Inside a sealed, dry electronics case, an 80 mm square fan of 100 g stirs the air, and this part carries it above a circuit board. From the fan's axis, four M4 posts stand at x = ±56 mm, two of them 47 mm below and two 31 mm above; the fan's 4.8 mm tapping screws lie on a 71.5 mm square, its air passage is 77 mm across, and a wire guard lies on the other side of the part. The fan turns at up to 4500 rpm in any season, and 50,000 units are built a year.

The job is to bridge four uneven posts without throttling the fan. A flat plate does it: 128 × 110 mm, centred on the fan, with 8 mm from the lower posts' centres to the edges.

The bore is 77 mm, the same as the fan's passage, so no edge stands in the stream. At least 16 mm of metal remains between bore and outer edge. Four 5.5 mm holes let the tapping screws pass freely and bite only in the fan's frame, which clamps guard, plate and fan together. Four 4.5 mm holes fit the M4 posts with some play.

Galvanised steel 1.5 mm thick is cheap and stiff, and needs no paint in a dry case. With no bends, one press stroke pierces and blanks the whole part.

The model, in build123d:

```python
"""Fan plate."""

from build123d import *

MID_Z = 362
CLEAR = {3: 3.4, 4: 4.5, 5: 5.5, 8: 9}  # clearance holes by thread
SINK_Z = 413
FAN_HOLES = 71.5
FAN_BORE = 77
FAN_CORNERS = [(i * FAN_HOLES / 2, k * FAN_HOLES / 2) for i in (-1, 1) for k in (-1, 1)]
FAN_PLATE = (128, 110)
INNER_FAN_AT = (-28, 460)
FAN_PLATE_T = 1.5
HIGH_ROW = SINK_Z + 78
FAN_POSTS = [(x, z) for z in (SINK_Z, HIGH_ROW) for x in (-84, 28)]


def about(points, centre=(0, MID_Z)):
    return [(p[0] - centre[0], p[1] - centre[1]) for p in points]


CUT = Mode.SUBTRACT

with BuildPart() as plate:
    with BuildSketch():
        RectangleRounded(*FAN_PLATE, 6)
        Circle(FAN_BORE / 2, mode=CUT)
        for places, d in ((FAN_CORNERS, CLEAR[5]), (about(FAN_POSTS, INNER_FAN_AT), CLEAR[4])):
            with Locations(places):
                Circle(d / 2, mode=CUT)
    extrude(amount=FAN_PLATE_T)

result = plate.part
```
